- Covers the gear case under a turning carriage and stops the carriage at the ends of its swing.
- Datum: pan axis, case rim z = 0, x forward.
- Case: 83 mm wide, front rounded at 41.5 mm about the axis, rear wall at x = −106 with 14 mm corners. Small screws enter its sides at x = −28, z = −6.5.
- The lid goes on last, over a hub flange of 69 mm.
- From above come a 20 mm pinion at 66 mm radius and an 8 mm stop peg at 45 mm, both straight behind the axis. The peg ends at z = 0.2. They swing ±20° in use; the peg must be stopped a little later, against 40 N.
- Two 4.5 mm cables, side by side, rise about 92 mm behind the axis and sway with the swing.
- A 6 × 3 mm magnet at (−80, −28) faces a switch at z = 4.5.
- The carriage turns above z = 3.5.
- 2,000 a year, indoors.

With 3.5 mm of height to work in, the lid is a flat 2.5 mm ABS plate, which leaves 1 mm under the carriage.

Its openings follow from what passes through. A 70.5 mm hole clears the hub's flange, and a 22 mm wide arc gives the pinion 1 mm each side. A 12 mm arc lets the cables sway. At least 5 mm of plate stays between neighbouring slots, and between them and the hole.

The 8.8 mm arc for the peg is also the end stop. It meets the peg at about 23.5°, beyond the working swing. There the peg bears on 2.3 mm of the plate's thickness, and 40 N on 8 × 2.3 mm is 2.2 MPa.

That push must reach the case without relying on two small screws. So the plate overhangs the case by 2.2 mm, and a skirt 10.5 mm deep wraps its rear. The skirt also takes the side screws, which leaves the top free for the carriage to sweep. At the rim it clears the case by 0.15 mm a side. Two ABS mouldings 83 mm wide each vary by 0.1 mm or more, so with only 0.02 mm a side many lids would jam. The peg can push the lid over by that 0.15 mm before the skirt bears, which adds 0.2° to the swing.

The magnet is glued into a pocket flush with the top.

The part in FreeCAD (millimetres):

```python
"""Pan lid. The origin lies on the pan axis, x forward; the case rim, z = 0 in the brief, is at z = 754.5 here."""

import math

import FreeCAD as App
import Part
from FreeCAD import Vector

WALL = 2.5
DRAFT = 0.6
SHOW_DRAFT = 1
SMALL_CLEAR = 2.5
MAGNET_D = 6
MAGNET_H = 3
BOND = 0.2
HOUSING_Z1 = 754.5
HOUSING_R = 41.5
HOUSING = [(-106, -HOUSING_R, 14), (HOUSING_R, -HOUSING_R, HOUSING_R), (HOUSING_R, HOUSING_R, HOUSING_R), (-106, HOUSING_R, 14)]
SKIRT_PLAY = 0.15  # a side, between skirt and case at the rim
HUB_FLANGE_D = 69
KNOB_Z, LID_TOP, LID_SCREW_X = 748, HOUSING_Z1 + WALL, -28
PAN_MODULE = 1
SECTOR_TEETH = 114
PAN_TEETH = 18
PAN_RANGE = 20
PAN_STOP = 23
STOP_PEG_R = 45
STOP_PEG_D = 8
STEPPER_X = -PAN_MODULE * (SECTOR_TEETH + PAN_TEETH) / 2
HOME_AT = (-80, -28)
TRUNK_R = 95
TRUNK_SLOT_W = 11


def polar(radius, angle, centre=(0, 0)):
    return (centre[0] + radius * math.cos(math.radians(angle)), centre[1] + radius * math.sin(math.radians(angle)))


def outline(inset, z, end=None):
    """The housing's outline at height z, drawn in by inset; with end, cut off square at that x."""
    back, _, corner = HOUSING[0]
    cx, cy = back + corner, HOUSING_R - corner
    radius, y = corner - inset, HOUSING_R - inset
    diagonal = radius * math.sqrt(0.5)
    front = 0 if end is None else end
    a, b = Vector(cx, -y, z), Vector(front, -y, z)
    c, d = Vector(front, y, z), Vector(cx, y, z)
    e, f = Vector(cx - radius, cy, z), Vector(cx - radius, -cy, z)
    nose = Part.Arc(b, Vector(y, 0, z), c) if end is None else Part.LineSegment(b, c)
    curves = [
        Part.LineSegment(a, b),
        nose,
        Part.LineSegment(c, d),
        Part.Arc(d, Vector(cx - diagonal, cy + diagonal, z), e),
        Part.LineSegment(e, f),
        Part.Arc(f, Vector(cx - diagonal, -cy - diagonal, z), a),
    ]
    return Part.Wire([curve.toShape() for curve in curves])


def prism(inset, z0, z1, draft=DRAFT, end=None):
    """The outline carried from z0 to z1, narrowing by the draft."""
    taper = abs(z1 - z0) * math.tan(math.radians(draft))
    far_end = None if end is None else end - taper
    return Part.makeLoft([outline(inset, z0, end), outline(inset + taper, z1, far_end)], True, True)


def arc_slot(radius, middle, half_angle, width):
    """A slot through the lid, bent around the pan axis."""
    first, last = middle - half_angle, middle + half_angle
    inner, outer = radius - width / 2, radius + width / 2

    def arc(*points):
        return Part.Arc(*(Vector(x, y, HOUSING_Z1) for x, y in points)).toShape()

    wire = Part.Wire([
        arc(polar(outer, first), polar(outer, middle), polar(outer, last)),
        arc(polar(outer, last), polar(width / 2, last + 90, polar(radius, last)), polar(inner, last)),
        arc(polar(inner, last), polar(inner, middle), polar(inner, first)),
        arc(polar(inner, first), polar(width / 2, first - 90, polar(radius, first)), polar(outer, first)),
    ])
    return Part.Face(wire).extrude(Vector(0, 0, WALL))


plate = prism(-2.2, HOUSING_Z1, LID_TOP, SHOW_DRAFT)

skirt = prism(-2.2, HOUSING_Z1, KNOB_Z - 4, end=LID_SCREW_X + 6)
skirt = skirt.cut(prism(-SKIRT_PLAY, HOUSING_Z1, KNOB_Z - 4, -DRAFT, end=0))

boss_z0, boss_z1 = LID_TOP - MAGNET_H - 2, HOUSING_Z1 + 0.5
boss_r = (MAGNET_D + 4) / 2
boss = Part.makeCone(boss_r - (boss_z1 - boss_z0) * math.tan(math.radians(DRAFT)), boss_r, boss_z1 - boss_z0, Vector(*HOME_AT, boss_z0))

lid = plate.multiFuse([skirt, boss]).removeSplitter()

lid = lid.cut(Part.makeCylinder((MAGNET_D + BOND) / 2, MAGNET_H, Vector(*HOME_AT, LID_TOP - MAGNET_H)))
for window in (
    Part.makeCylinder((HUB_FLANGE_D + 1.5) / 2, WALL, Vector(0, 0, HOUSING_Z1)),
    arc_slot(-STEPPER_X, 180, PAN_STOP, 22),
    arc_slot(STOP_PEG_R, 180, PAN_STOP, STOP_PEG_D + 0.8),
    arc_slot(TRUNK_R, 180, PAN_RANGE + 1.5, TRUNK_SLOT_W + 1),
):
    lid = lid.cut(window)
for side in (-1, 1):
    lid = lid.cut(Part.makeCylinder(SMALL_CLEAR / 2, 4, Vector(LID_SCREW_X, side * (HOUSING_R + 3), KNOB_Z), Vector(0, -side, 0)))

result = lid.removeSplitter()
Part.show(result)
```
